The rear wall of an electrical cabinet has to let air out and six cable looms in. Datum: the middle of the wall's foot, at the level of the cabinet's underside; z up.

- It stands between two side walls 447 mm apart, on a floor 1.5 mm thick. The side walls are 255 mm high and have rims 30 mm wide turned inward at the top. A flat lid lies on top.
- The looms enter at floor level, 108 mm to the left of the middle, seen from outside. A rubber block outside grips them. It is 109 mm wide, is covered to a height of 26.5 mm, and needs a strip of wall behind its edges.
- A power supply and a controller stand inside on that same side. Warm air must leave past them, as part of 160 m³/h in all.
- No finger may reach in.
- Per year: 100.

Both jobs fall on the same side, so the openings are stacked: cables at the foot, air above.

The cable opening is 104 mm wide and ends 24 mm above the cabinet's underside. That leaves a 2.5 mm lap behind the rubber block at the sides and the top. It is open at the foot, as the cabinet's floor closes it there.

Above it are 44 upright slots, each 5 x 65 mm, in two rows. Five millimetres keeps fingers out. Together they open about 140 cm², so even the full flow would leave at 0.044 / 0.0141 = 3.1 m/s.

The wall is 1.5 mm DC01, laser cut and bent once. Its top turns inward by 30 mm and meets the lid. This rim is 389 mm wide and fits between the side walls' own rims. Small chamfers at the foot clear the floor's bends. It is welded in place.

The model, in FreeCAD:

```python
"""Cabinet back."""

import math

import FreeCAD as App
import Part
from FreeCAD import Vector

CAB_W = 450
CAB_H = 255
CAB_T = 1.5
CAB_BEND = 1.5
RIM = 30
EXHAUST_W, EXHAUST_L, EXHAUST_SLOTS = 5, 65, [(y, z) for y in range(32, 201, 8) for z in (95, 170)]
DUCT_H = 28
HAT_T = 1.5
BRANCH_Y = 108
BRANCH_W = 112
GLAND_LAP = 2.5


def bent_section(points, thickness, radius):
    """A strip of sheet whose outer face follows the points; the metal lies to their left."""
    points = [Vector(x, 0, z) for x, z in points]
    steps = [(b - a).normalize() for a, b in zip(points, points[1:])]
    lefts = [Vector(-s.z, 0, s.x) for s in steps]
    shifts = [lefts[0], *[a + b for a, b in zip(lefts, lefts[1:])], lefts[-1]]
    inner = [p + s * thickness for p, s in zip(points, shifts)]

    outer_radii = [radius + thickness if left.dot(b) > 0 else radius for left, b in zip(lefts, steps[1:])]
    inner_radii = [2 * radius + thickness - r for r in outer_radii]
    corners = points + inner[::-1]
    radii = [0, *outer_radii, 0, 0, *inner_radii[::-1], 0]

    # Each right-angled corner starts and ends one radius away from its point
    bends = []
    for k, (p, r) in enumerate(zip(corners, radii)):
        a = (p - corners[k - 1]).normalize()
        b = (corners[(k + 1) % len(corners)] - p).normalize()
        bends.append((p - a * r, p - (a - b) * (r * (1 - math.sqrt(0.5))), p + b * r))

    edges = []
    for k, (start, middle, end) in enumerate(bends):
        if radii[k]:
            edges.append(Part.Arc(start, middle, end).toShape())
        edges.append(Part.LineSegment(end, bends[(k + 1) % len(bends)][0]).toShape())
    return Part.Face(Part.Wire(edges))


def exhaust_slot(y, z):
    """An upright slot cutter through the wall, centred on y and z."""
    r = EXHAUST_W / 2
    h = EXHAUST_L / 2 - r
    x = CAB_T
    a, b = Vector(x, y - r, z - h), Vector(x, y + r, z - h)
    c, d = Vector(x, y + r, z + h), Vector(x, y - r, z + h)
    outline = Part.Wire([
        Part.Arc(a, Vector(x, y, z - h - r), b).toShape(),
        Part.LineSegment(b, c).toShape(),
        Part.Arc(c, Vector(x, y, z + h + r), d).toShape(),
        Part.LineSegment(d, a).toShape(),
    ])
    return Part.Face(outline).extrude(Vector(-3 * CAB_T, 0, 0))


END_W, END_RIM_W, END_SHOULDER = CAB_W - 2 * CAB_T, CAB_W - 2 * RIM - 1, CAB_H - CAB_T - CAB_BEND - 0.5
GLAND_W = BRANCH_W - 2 * HAT_T
ENTRY_W, ENTRY_H = GLAND_W - 2 * GLAND_LAP, DUCT_H - HAT_T - GLAND_LAP
back = True

section = bent_section([(0, CAB_T), (0, CAB_H), (-RIM, CAB_H)], CAB_T, CAB_BEND)
rim = section.translated(Vector(0, -END_RIM_W / 2, 0)).extrude(Vector(0, END_RIM_W, 0))

panel = Part.Face(Part.makePolygon([
    Vector(0, -END_W / 2 + CAB_BEND, CAB_T),
    Vector(0, END_W / 2 - CAB_BEND, CAB_T),
    Vector(0, END_W / 2, CAB_T + CAB_BEND),
    Vector(0, END_W / 2, END_SHOULDER),
    Vector(0, -END_W / 2, END_SHOULDER),
    Vector(0, -END_W / 2, CAB_T + CAB_BEND),
    Vector(0, -END_W / 2 + CAB_BEND, CAB_T),
])).extrude(Vector(-CAB_T, 0, 0))

wall = rim.fuse(panel).removeSplitter()
if back:
    entry = Part.makeBox(4 * CAB_T, ENTRY_W, ENTRY_H, Vector(-2 * CAB_T, -BRANCH_Y - ENTRY_W / 2, 0))
    wall = wall.cut(entry)
    wall = wall.cut([exhaust_slot(-y, z) for y, z in EXHAUST_SLOTS])

result = wall
Part.show(result)
```
